A 35 mm² cable has to hand 150 A to a socket tube that stands at right angles to it inside a closed plug body, 100,000 times a year. Taking the crossing of the two axes as zero, the tube's flat foot, 8.6 mm across, rests there and is pulled down by an M3x6 screw at 1 N m, of which 4.5 mm reaches past the tube's floor and washer. The part slides in along the cable axis x through a round bore of at least 11.7 mm, open from x=16.4 to the body's end at x=31.5; farther in, back to x=-6.3, only the lower half of an 11.2 mm bore is free, and the crimp barrel (8.2 mm inside, 11.5 outside) must stand 15 mm clear of the body.

Copper ETP, turned from bar and silver plated, carries the current in one straight piece. The inner end is milled to a half-round tongue of Ø11, so the tube's foot sits on the cable axis and the plug stays low.

The tongue has 48 mm² of copper, and about 31 mm² beside the M3 hole, so the worst density is 150 / 31 = 4.8 A/mm². The hole goes right through the 5.5 mm deep tongue, which gives the screw its full 4.5 mm of thread.

The barrel has 51 mm² and is bored 14.5 mm deep for the strands. A 2.2 mm sight hole, 12.6 mm from the mouth, shows that they are fully in. It faces the same way as the flat, so flat, thread and sight hole are cut in one set-up. The barrel's mouth is chamfered 0.2 mm to let the strands in.

The part in FreeCAD (millimetres):

```python
"""Cable terminal."""

from math import radians, tan
import FreeCAD as App
import Part
from FreeCAD import Vector

BARREL_D, BARREL_BORE, BARREL_OUT, EDGE = 11.5, 8.2, 15, 0.2
BARREL_DEPTH, DRILL_POINT = 14.5, 140
SIGHT_D, SIGHT_AT = 2.2, 12.6
ELBOW_L = 21.5
NECK_L = 10
TONGUE_D, TONGUE_X = 11, (-6, 16.5)
TERMINAL_END = ELBOW_L + NECK_L + BARREL_OUT
SCREW_D = 3

X = Vector(1, 0, 0)


def turned(*outline):
    """A solid about x from (diameter, x) corners."""
    points = [Vector(x, 0, d / 2) for d, x in outline]
    face = Part.Face(Part.makePolygon(points + points[:1]))
    return face.revolve(Vector(0, 0, 0), X, 360)


def crimp_bore():
    """A crimp barrel's bore, with its mouth at x = 0 and its sight hole toward +z."""
    bore = turned(
        (0, 0),
        (BARREL_BORE + 2 * EDGE, 0),
        (BARREL_BORE, -EDGE),
        (BARREL_BORE, -BARREL_DEPTH),
        (0, -BARREL_DEPTH - BARREL_BORE / 2 / tan(radians(DRILL_POINT / 2))),
    )
    sight = Part.makeCylinder(SIGHT_D / 2, BARREL_D, Vector(-SIGHT_AT, 0, 0))
    return bore.fuse(sight)


tongue_l = TONGUE_X[1] - TONGUE_X[0]
tongue = Part.makeCylinder(TONGUE_D / 2, tongue_l, Vector(TONGUE_X[0], 0, 0), X)
tongue = tongue.makeChamfer(EDGE, [min(tongue.Edges, key=lambda e: e.CenterOfMass.x)])
lower_half = Part.makeBox(tongue_l + 2, 2 * TONGUE_D, TONGUE_D, Vector(TONGUE_X[0] - 1, -TONGUE_D, -TONGUE_D))
tongue = tongue.common(lower_half)
tongue = tongue.cut(Part.makeCylinder(SCREW_D / 2, 2 * TONGUE_D, Vector(0, 0, -TONGUE_D)))

barrel = Part.makeCylinder(BARREL_D / 2, TERMINAL_END - TONGUE_X[1], Vector(TONGUE_X[1], 0, 0), X)
barrel = barrel.makeChamfer(EDGE, [max(barrel.Edges, key=lambda e: e.CenterOfMass.x)])

terminal = tongue.fuse(barrel)
terminal = terminal.cut(crimp_bore().translated(Vector(TERMINAL_END, 0, 0)))  # with a sight hole on top

result = terminal.removeSplitter()
Part.show(result)
```
